- One of two rocking jaws of a hand-operated bolt cutter. Datum: its pivot bolt; x towards the tip, y away from the other jaw.
- Pivot bolt 8.4 mm in diameter, between two plates 6.6 mm apart that reach x = 9.
- Tail pin 5.4 mm in diameter at (−53, 4.36), in a fork slot 6.7 mm wide whose floor is 6.8 mm from the pin.
- Shut, the edges meet on the plane y = −14. Each jaw opens by 13.8°; the tool's middle plane then comes within 5.6 mm of the tail pin.
- The other jaw has a round gap, radius 2.6 mm, centred at (−1.2, −14) when shut. Both jaws must turn equally.
- Edge at least 20 mm long, with its tip at x = 29.5. It cuts 40 HRC rod, with 15 kN anywhere along it.
- 50,000 a year, used outdoors.

A rod at the tip bends the jaw hardest: 15,000 × 29.5 = 443 N·m at the bolt. The section there is about 23 mm deep and 6.5 mm thick, less the hole, which gives roughly 800 MPa before any notch effect. The tail is stressed harder still: its pin takes 443 / 0.053 = 8.4 kN, which makes 294 N·m at 35 mm from the pin. The tail is only about 16 mm deep there, with rounded edges and shallow panels, so it sees roughly 1,100 MPa. So 42CrMo4 is drop forged and hardened right through to 56 HRC, where it yields at about 1,600 MPa, which also gives an edge well above the rod's 40 HRC.

The edge runs from x = 6.5 to the tip. It is a 75° wedge with a 0.2 mm land, and its bevels run out in a cone between the plates, as a square end would be a sharp notch.

A round tooth of 2.5 mm radius fills the other jaw's gap and keeps the two in step. The hollows beside it have 2.6 mm radii to ease the stress.

The tail's eye has a radius of 5.4 mm, to clear the middle plane when open. Both holes sit 0.05 mm off their pins, so that the edge lies true once a cut takes up the play.

The model, in CadQuery:

```python
"""Left jaw."""

from math import acos, atan2, cos, hypot, radians, sin, tan

import cadquery as cq

SPREAD = 28  # between the jaw bolts
TAIL = 53  # jaw bolt to lever bolt, along the tool
ARM = 18.5  # centre pivot to lever bolt, square to the handle
SHUT = 7
PLAY = 0.1  # in each pivot
LASH = PLAY / 2
TAIL_PIN = (-TAIL, ARM * cos(radians(SHUT)) - SPREAD / 2)
DRAFT = 7  # of all forgings
JAW_T, JAW_STOCK, JAW_ROUND, EYE_R = 6.5, 1, 2.5, 5.4
PIVOT_EYE, TAIL_EYE = (0, LASH), (-TAIL, TAIL_PIN[1] - LASH)
TIP, EDGE_LENGTH, EDGE_Y = 29.5, 23, -SPREAD / 2
WEDGE, LAND = 75, 0.2  # the edge's included angle and its flat
EDGE_FROM = TIP - EDGE_LENGTH
RUN_OUT_R = 0.5  # between the straps the bevels run out in a cone, of this radius at the land
RUN_OUT = (EDGE_FROM, EDGE_Y - RUN_OUT_R)
JAW_OUTLINE = [(TIP - 3.2, -13.5, 3.2), (TIP - 3.2, -11.5, 3.2), (-1, -20.5, 31.2), (-45, 14, -6),
               (*TAIL_EYE, EYE_R), (-16.5, -14, -7), (-6, -12, 3.2), (-1.5, -14.2, 3.2)]
TAIL_PANEL = [(-40, 2.1, 2.2), (-12, -2, 2.2), (-12, 5, 2.2), (-40, 3.4, 2.2)]
NOSE_PANEL = [(11.5, -2, 1.5), (19, -2, 1.5), (2, -15.5, 23), (11.5, 4.2, 1.5)]
PANEL_DEPTH, PANEL_DRAFT = 0.6, 30
TOOTH_R, GAP_R, TOOTH_ANGLE = 2.5, 2.6, 5
TOOTH = (EDGE_Y * sin(radians(TOOTH_ANGLE)), EDGE_Y * cos(radians(TOOTH_ANGLE)))
HEEL, EDGE = (-12, -11, 0), [(EDGE_FROM, EDGE_Y, 0), (TIP + 5, EDGE_Y, 0)]
LEFT_SIDE = [HEEL, (-6.3, -14.9, -GAP_R), (*TOOTH, TOOTH_R), (3.7, -15.4, -GAP_R), *EDGE]  # the inner sides as milled
JAW_HOLE = 8.5
LEVER_HOLE = 5.5


def tangents(arcs):
    """The straights (start, end) that lead from each arc to the next."""
    for (x0, y0, r0), (x1, y1, r1) in zip(arcs, arcs[1:]):
        out = atan2(y1 - y0, x1 - x0) - acos((r0 - r1) / hypot(x1 - x0, y1 - y0))
        yield (x0 + r0 * cos(out), y0 + r0 * sin(out)), (x1 + r1 * cos(out), y1 + r1 * sin(out))


def outline(arcs, z=0):
    """A wire that runs anticlockwise round the arcs, from tangent to tangent."""
    lines = list(tangents(arcs + arcs[:1]))
    plan = cq.Workplane("XY", origin=(0, 0, z)).moveTo(*lines[0][0])
    for (_, end), (start, _), (_, _, radius) in zip(lines, lines[1:] + lines[:1], arcs[1:] + arcs[:1]):
        plan = plan.lineTo(*end)
        if radius:
            plan = plan.tangentArcPoint(start, relative=False)
    return plan.close()


def forged(plan, thickness, radius):
    """A plan drafted both ways from the parting plane, with rounded edges."""
    slab = plan.extrude(thickness / 2, taper=DRAFT).faces(">Z").edges().fillet(radius)
    return slab.mirror("XY", union=True)


def jaw_forging():
    top = JAW_T / 2 + JAW_STOCK
    depth = JAW_STOCK + PANEL_DEPTH
    panels = (
        outline(TAIL_PANEL, -top).extrude(depth, taper=PANEL_DRAFT)
        .union(outline(NOSE_PANEL, -top).extrude(depth, taper=PANEL_DRAFT))
    )
    return (
        forged(outline(JAW_OUTLINE), 2 * top, JAW_ROUND)
        .cut(panels)
        .cut(panels.mirror("XY"))
    )


# what is left when faces, tooth and edge are milled
milled = outline(
    LEFT_SIDE + [(2 * TIP, SPREAD, 0), (-2 * TAIL, SPREAD, 0), (-2 * TAIL, EDGE_Y, 0)]
).extrude(JAW_T / 2, both=True)

jaw = (
    jaw_forging()
    .intersect(milled)
    .copyWorkplane(cq.Workplane("XY", origin=(0, 0, JAW_T / 2)))
    .pushPoints([PIVOT_EYE])
    .hole(JAW_HOLE)
    .pushPoints([TAIL_EYE])
    .hole(LEVER_HOLE)
)

rise = tan(radians(WEDGE / 2))
bevel = (
    cq.Workplane("YZ", origin=(EDGE_FROM, 0, 0))
    .polyline([(EDGE_Y, LAND / 2), (EDGE_Y + JAW_T / rise, LAND / 2 + JAW_T), (EDGE_Y, JAW_T)])
    .close()
    .extrude(TIP)
)
run_out = cq.Workplane(
    obj=cq.Solid.makeCone(RUN_OUT_R, RUN_OUT_R + JAW_T / rise, JAW_T, pnt=cq.Vector(*RUN_OUT, LAND / 2))
)

result = (
    jaw.cut(bevel)
    .cut(run_out)
    .cut(bevel.mirror("XY"))
    .cut(run_out.mirror("XY"))
)
```
